At either end of a dredger's lift cylinder, an eye turns on a 20 mm pin. The same eye must serve both ends, 240 pieces a year. It holds a pressed bronze bush, 24 mm outside and 38 mm long, with 0.5 mm chamfers and a grease groove 14 mm wide round the middle of its bore. One end is welded to a cap with a round face of 28 mm, the other to a 25 mm piston rod; both faces stand 18 mm from the pin's axis. The forks leave 41.5 mm between their cheeks at the base and 45.3 mm at the rod. At the base that is measured between 48 mm bosses round the pin, and the cap widens evenly from its 28 mm face to 53 mm, 31 mm from the pin's axis. When its oil is locked, the cylinder can push with 26 kN or pull with 16 kN. The joint swings through less than 45 degrees in silty water and is greased.

An eye is a short tube with a place to weld it on. I turn it from S355 bar, 40 mm outside and 38 mm wide, the length of the bush. In the narrower fork that leaves 3.5 mm beside the eye. But the cap is already 28 + 25 x 6 / 13 = 39.5 mm wide where it passes the edge of the bosses, 24 mm from the axis, so the side play is 2 mm in all.

The wall round the bush is 8 mm. Under the 16 kN pull the two sides see 16,000 / (2 x 8 x 38) = 26 MPa. The push goes straight through the side that is welded on, and loads the bush on the 23 mm that its groove and chamfers leave, with 26,000 / (20 x 23) = 57 MPa. Bronze bears that at rest, and with its oil locked the joint is at rest.

A flat is milled 18 mm from the axis. It is 17.4 mm wide, narrower than cap or rod, so a fillet weld finds a ledge beside it, and 6 mm of steel remains between flat and bush.

Weld heat distorts the bore, so the bush's seat is reamed afterwards. Chamfers at both ends lead the bush in.

The model, in CadQuery:

```python
"""Cylinder eye."""

import cadquery as cq

BUSH_D = 24
EYE_D, EYE_W, EYE_FLAT = 40, 38, 18

eye = (
    cq.Workplane("XY")
    .workplane(offset=-EYE_W / 2)
    .circle(EYE_D / 2)
    .circle(BUSH_D / 2)
    .extrude(EYE_W)
)
eye = eye.faces("|Z").edges(cq.selectors.RadiusNthSelector(0)).chamfer(0.5)
eye = eye.faces("|Z").edges(cq.selectors.RadiusNthSelector(-1)).chamfer(1.5)

flat = cq.Workplane("YZ").workplane(offset=EYE_FLAT).rect(EYE_D, 2 * EYE_W).extrude(EYE_D)

result = eye.cut(flat)
```
